An ultrasonic sensor looks down through a cleaning robot's bottom cover to detect carpet. It needs a holder that keeps the cover's vibration away from it. Heights count upwards from the flat part of the cover's underside.

- Sensor: 13.5 mm across, from 0.3 to 9.5 mm high, pushed into the holder from below.
- A 7.9 × 4.5 mm socket on the sensor's back must stay reachable from above.
- Cover: a 16.92 mm hole up to 3 mm, then a 17.9 mm hole up to 11 mm.
- The flat part ends at the hole's middle. Ahead of that the underside rises by 0.22 mm per mm as a ramp for door sills, to 1.9 mm at the hole's front edge.
- At 11 mm a fixed floor with a 12 mm hole closes the space.
- The holder must not drop out, and nothing may hang below the cover.
- Wet floors, detergent and dust.
- 30,000 a year.

Keeping vibration out calls for a soft part with no hard bridge between sensor and cover, so I injection-mould the sleeve in TPE. Its 13.2 mm bore stretches 0.3 mm over the sensor and holds it by grip alone.

A lip at the top, open to 10.4 mm, stops the sensor at the right height. The socket measures 9.1 mm across its corners, so it still passes through.

Outside, the lower 17 mm diameter presses lightly into the 16.92 mm hole and keeps water out. Above 3 mm it steps out to a 17.8 mm collar. That step rests on the cover's ledge, and the sleeve's top at 11 mm meets the floor, so it can't move either way. The lower end starts 0.3 mm above the flat part of the cover's underside and has a 0.4 mm chamfer to lead it into the hole. The mould parts under the collar.

With the cover's present plain hole, the front half misses the need that nothing hangs below the cover: the sleeve stands out of the rising underside by up to 1.5 mm and the sensor by 1.2 mm, and a sill can catch them. Before this is made, the cover must get a land round the hole, level with the cover's flat part and 1.5 mm wide, that slopes off ahead at 30°. Its front edge lies 10 mm ahead of the hole's middle, 2.2 mm below the ramp, and the slope meets the ramp about 6 mm further on. The counterbore of the cover screw 14 mm from the hole's middle must stay open through that slope. Sleeve and sensor then both end 0.3 mm above the land, so neither hangs below the cover.

CAD program (CadQuery, mm):

```python
"""Carpet sensor sleeve."""

import cadquery as cq

LEAD_IN = 0.4
SLEEVE_D = 17
CARPET_D = 13.5
SLEEVE_COLLAR = 17.8

bore, outside = (CARPET_D - 0.3) / 2, SLEEVE_D / 2

# A profile of (radius, z) revolved about an upright axis.
sleeve = (
    cq.Workplane("XZ")
    .polyline(
        [
            (bore, 0.3),
            (outside - LEAD_IN, 0.3),
            (outside, 0.3 + LEAD_IN),
            (outside, 3),
            (SLEEVE_COLLAR / 2, 3),
            (SLEEVE_COLLAR / 2 - 0.1, 11),
            (5.2, 11),
            (5.2, 9.5),
            (bore, 9.5),
        ]
    )
    .close()
    .revolve(360, (0, 0, 0), (0, 1, 0))
)

result = sleeve
```
